**Background:** A stay holds a charger's door open. Its arm turns on the cabinet, and a pin at its end runs along the door. This part, on the door, guides the pin and stops the door at 115 degrees.

- Datum with the door shut: its middle line (plus toward the lock), outer face and lower edge. The skin is 1.5 mm thick.
- Hinge axis: -232.5 mm, 17 mm behind the face. Arm's pivot: -110 mm, 54 mm behind. Arm: 240 mm between centres.
- Pin: upright, 5.8 mm across, from 40.6 to 52.6 mm high, 20 mm behind the face.
- Two channels, 40 mm wide, stand on this part at 179 mm to either side, their feet at 44 mm. The part is welded to them and to the skin, and the door is painted after that.
- The door's seal lies below 33.2 mm and beyond ±206.7 mm.
- At the stop, 20 N at the door's free edge pulls the arm with about 170 N.
- Outdoors; 2,000 a year.

The pin moves in a straight line along the door, so a slot in a shelf guides it. The shelf is one leg of an angle; the other, 18 mm high, lies on the skin.

Shut, the pin stands at +127.6 mm; at 115 degrees it has come to -96.3 mm. The slot is 232.8 mm long. Its end toward the hinges meets the pin at 115 degrees, while 3.1 mm stays free at the other end so that the door can shut fully. Its width of 6.6 mm leaves the pin 0.8 mm of play.

The sheet is 2 mm S235. On the slot's end, 170 N over 5.8 x 2 mm is 15 MPa.

The shelf runs on past the angle as two wings, 399 mm over all. The channels stand on them, so the stop's pull goes into the door's frame and not only into its skin.

Laser cutting and a single bend make the part.

The part in CadQuery (millimetres):

```python
"""Stay track. The slot's end toward the hinges stops the door. The friction at the arm's pivot holds it at any opening.
The origin lies on the door's middle line, in its outer face and at the height of the shelf's underside, 42 mm above the door's lower edge"""

import math
import cadquery as cq

T = 1.5  # cabinet sheet; every sheet is bent at an inner radius of its thickness
RELIEF = 2  # width of a bend relief
HINGE_X = -232.5
HINGE_Y = 17
PIN_D = 6
PIN_PLAY = 0.2
DOOR_SWING = 115
STAY_AT = (-110, 54)
STAY_L = 240
TRACK_Y = 20
TRACK_T = 2
TRACK_SLOT = 6.6
STIFFENER_X, STIFFENER = 179, (40, 12, 556)  # channels inside the door, beside hinges and lock; they stand on the stay's track


def about(size, middle=0):
    return middle - size / 2, middle + size / 2


def stay_reach(angle):
    """Where along the door, as x when it is shut, the stay's pin stands at this opening."""
    turn = math.radians(angle)
    dx, dy = STAY_AT[0] - HINGE_X, STAY_AT[1] - HINGE_Y
    x = dx * math.cos(turn) - dy * math.sin(turn)
    y = dx * math.sin(turn) + dy * math.cos(turn)
    return HINGE_X + x + math.sqrt(STAY_L ** 2 - (y + HINGE_Y - TRACK_Y) ** 2)


first, last = stay_reach(DOOR_SWING) - (PIN_D - PIN_PLAY) / 2, stay_reach(0) + PIN_D
inner, outer = about(STIFFENER[0] + 1, STIFFENER_X)
edge = TRACK_Y + 12

angle = (
    cq.Workplane("YZ")
    .moveTo(T, 18)
    .lineTo(T, 2 * TRACK_T)
    .tangentArcPoint((2 * TRACK_T, -2 * TRACK_T))
    .lineTo(edge, 0)
    .lineTo(edge, TRACK_T)
    .lineTo(T + 2 * TRACK_T, TRACK_T)
    .tangentArcPoint((-TRACK_T, TRACK_T))
    .lineTo(T + TRACK_T, 18)
    .close()
    .extrude(inner - RELIEF, both=True)
)

half = [(inner, T + 3 * TRACK_T), (inner, T), (outer, T), (outer, TRACK_Y - 4), (inner, edge)]
plate = (
    cq.Workplane("XY")
    .polyline(half + [(-x, y) for x, y in reversed(half)])
    .close()
    .extrude(TRACK_T)
    .edges("|Z")
    .filter(lambda e: e.Center().y > TRACK_Y / 2)
    .fillet(4)
)

slot = (
    cq.Workplane("XY")
    .center((first + last) / 2, TRACK_Y)
    .slot2D(last - first, TRACK_SLOT)
    .extrude(TRACK_T)
)

result = angle.union(plate).cut(slot)
```
